A field technician changes a camera head by undoing one ring by hand, in the wet, often with gloves. Please design that ring; 200 a year.

Put zero at the face where head and robot meet. On the robot's side there's a male M42 x 1 thread in 303 stainless from 0 to 7 mm. On the head's side a flange of 40.7 mm reaches back to 4.5 mm, followed by a 38.75 mm neck, and then the end of a 45 mm tube at 7 mm. The ring goes on before that tube is fitted, and stays with the head for good.

The whole head, ring included, slides through a 45 mm bore. Holding force is about 100 N from tugs and knocks. The head's seals grip, so undoing the ring should also push the head out.

The 45 mm bore rules the outside, so the ring is turned to 44.2 mm, which leaves room for a fine knurl. That allows only 1.1 mm of wall over the M42 thread. In 303 stainless it is ample for 100 N, and it won't rust onto the socket. But the socket is 303 too, and stainless threads can gall and seize on each other, the more so with grit between them. Wipe both threads and give them anti-seize grease at every change of head.

An inner lip, 2.2 mm thick with a 39 mm bore, lies in the 2.5 mm gap between flange and tube. Tightened, it pulls on the flange; undone, it pushes on the tube's end and draws the head off its seals.

The thread is 8 mm long, of which 6.5 engage. Between thread and lip a 42.2 mm relief clears the flange and gives the threading tool its run-out. The ring is 13.2 mm long in all.

CAD program (CadQuery, mm):

```python
"""Lock nut. z points toward the robot, and the face where head and robot meet lies at z = 62."""

import cadquery as cq

NECK_REAR = 55
PLUG_STEP = 38.8
MATE_Y = 62
LOCK_THREAD = 42
LOCK_NUT_D = 44.2

# (diameter, z)
LOCK_NUT_SECTION = [(PLUG_STEP + 0.2, NECK_REAR + 0.3), (LOCK_NUT_D, NECK_REAR + 0.3), (LOCK_NUT_D, MATE_Y + 6.5), (LOCK_THREAD, MATE_Y + 6.5), (LOCK_THREAD, NECK_REAR + 5.5), (LOCK_THREAD + 0.2, NECK_REAR + 5.5),
               (LOCK_THREAD + 0.2, NECK_REAR + 2.5), (PLUG_STEP + 0.2, NECK_REAR + 2.5)]

# M42 x 1, drawn plain like the knurl, which rises to 44.6 and passes the 45 mm bore
nut = (
    cq.Workplane("XZ")
    .polyline([(d / 2, z) for d, z in LOCK_NUT_SECTION])
    .close()
    .revolve(360, (0, 0), (0, 1))
    .edges("%CIRCLE")
    .edges(cq.selectors.RadiusNthSelector(-1))
    .chamfer(0.4)
)

result = nut
```
